The part separates a 3.3 kV conductor from earth and forms part of the vacuum wall of a gauge head. Its lower end, the datum, stands in a live metal cup with a 6.5 mm bore, 2 mm deep. An earthed collar with a 6 mm bore, 2 mm long, rests on it at 8.2 mm and seals round it. Both joints are vacuum brazed. A 1.5 mm live wire runs through on the axis. Between 4 and 13.8 mm the housing's 9 mm bore surrounds it, and above that lies an air-filled plug socket with room up to 20 mm. There is high vacuum outside it below the collar and air above and in the bore. It must stand 6 bar and 0 to 80 °C, with at least 6 mm of surface between live and earthed metal.

Alumina insulates, seals and takes a metallised braze. I press and fire a plain stepped blank and grind only the two braze seats, since those alone need close fits.

The foot is 6.4 mm across and the upper seat 5.9 mm, each 0.05 mm a side under its metal part for metallising and filler. The step between them, at 8.2 mm, carries the collar during brazing. From the cup's edge to that step there are 6.2 mm of bare ceramic in vacuum.

Above the seat a 5.6 mm nose rises to 18 mm. With its end face it gives about 9 mm of surface on the air side, where dirt and damp can settle, and I glaze it. The 2.1 mm bore passes the wire freely. It is metallised and at the wire's voltage, so the air between them can't spark.

The model, in CadQuery:

```python
"""Insulator. The bore is metallised and takes the conductor's voltage, so the air in it bears none; the nose is glazed."""

import cadquery as cq

EDGE = 0.3
BODY_H = 73.5
WELD_Z = BODY_H + 4
WALL = 1.6
CAP_Z = 16.5
MAGNET_H = 30
MAGNET_Z = CAP_Z + WALL
RING_D = 24
RING_Z = MAGNET_Z + MAGNET_H / 2
SEAT_DEPTH = 0.4
STEM_H = 14.5
STEM_Z = RING_Z + RING_D / 2 - SEAT_DEPTH
SHIELD_T = 1.5
SHIELD_Z = STEM_Z + STEM_H
CUP_FLOOR = 3
CUP_Z = SHIELD_Z + SHIELD_T
CUP_BORE, COLLAR_BORE = 6.5, 6  # the insulator's two braze seats
BRAZE_PLAY = 0.1  # 0.02 of metallising and 0.03 of filler a side
COLLAR_H = 4
COLLAR_LIP = 1.6
CERAMIC_L, CERAMIC_BORE, BAND_H, NOSE_D = 18, 2.1, 2.5, 5.6
CERAMIC_Z = CUP_Z + CUP_FLOOR
BAND_Z = WELD_Z - COLLAR_H - COLLAR_LIP - CERAMIC_Z

stock = 0

foot, band, bore = (CUP_BORE - BRAZE_PLAY) / 2 + stock, (COLLAR_BORE - BRAZE_PLAY) / 2 + stock, CERAMIC_BORE / 2
insulator = (
    cq.Workplane("XZ")
    .polyline([
        (bore, 0), (foot - EDGE - stock, 0), (foot, EDGE + stock),
        (foot, BAND_Z + stock), (band, BAND_Z + stock), (band, BAND_Z + BAND_H),
        (NOSE_D / 2, BAND_Z + BAND_H + EDGE), (NOSE_D / 2, CERAMIC_L - EDGE),
        (NOSE_D / 2 - EDGE, CERAMIC_L), (bore, CERAMIC_L),
    ])
    .close()
    .revolve(360, (0, 0, 0), (0, 1, 0))
)

result = insulator
```
